We need the line that takes supply oil round the front of the slewing turret, from a coupling on its left to one on its right. Take the slewing axis as datum, x rearward. Both ends stand at x = 120, y = ±325, pointing rearward, and enter cutting-ring couplings for 30 mm pipe that cover the last 20 mm. Clamps for 30 mm pipe, each 30 mm long, hold it at x = 42 on the left and x = 78 on the right, all at one height. The line turns with the turret, whose round parts stay within a circle of 295 mm radius and whose side plates reach y = ±228. Oil: 80 L/min at up to 210 bar. It lives outdoors, among mud and boots. 30 a year.

The couplings fix the outside at 30 mm, so the wall is my choice. With 3 mm the bore is 24: hoop stress is 21 × 24 / (2 × 3) = 84 MPa at 210 bar, well under the 235 MPa yield of S235, and 80 L/min flows at 2.9 m/s.

I bend it from one length of seamless hydraulic tube as a flat U, so there is no joint in front of the turret. The crown's centre line lies at x = -320, which leaves its inner side 305 mm from the slewing axis, outside the 295 circle. Both bends have a radius of 150, five times the diameter, so the tube goes only slightly oval and one tool setting does both.

Each leg then has 290 mm of straight pipe. Both clamps and the cutting rings sit on it, well away from the bends, where the tube is no longer truly round.

CAD program (FreeCAD, mm):

```python
"""Pressure pipe. The origin is the middle of the crown's centre line, 320 in front of the slewing axis."""

import math

import FreeCAD as App
import Part
from FreeCAD import Vector

OIL_PIPE, OIL_WALL = 30, 3
LOW_PIPE = dict(half=325, length=440, bend=150)


def make_oil_pipe(half, length, bend):
    """A U of steel pipe: its crown on the y axis, its legs toward +x."""
    straight = half - bend
    mid_x = bend - bend * math.cos(math.radians(45))
    mid_y = straight + bend * math.sin(math.radians(45))
    start = Vector(length, -half, 0)
    path = Part.Wire([
        Part.LineSegment(start, Vector(bend, -half, 0)).toShape(),
        Part.Arc(Vector(bend, -half, 0), Vector(mid_x, -mid_y, 0), Vector(0, -straight, 0)).toShape(),
        Part.LineSegment(Vector(0, -straight, 0), Vector(0, straight, 0)).toShape(),
        Part.Arc(Vector(0, straight, 0), Vector(mid_x, mid_y, 0), Vector(bend, half, 0)).toShape(),
        Part.LineSegment(Vector(bend, half, 0), Vector(length, half, 0)).toShape(),
    ])

    def sweep_circle(radius):
        profile = Part.Wire([Part.Circle(start, Vector(-1, 0, 0), radius).toShape()])
        return path.makePipeShell([profile], True, False)

    return sweep_circle(OIL_PIPE / 2).cut(sweep_circle(OIL_PIPE / 2 - OIL_WALL))


result = make_oil_pipe(**LOW_PIPE)
Part.show(result)
```
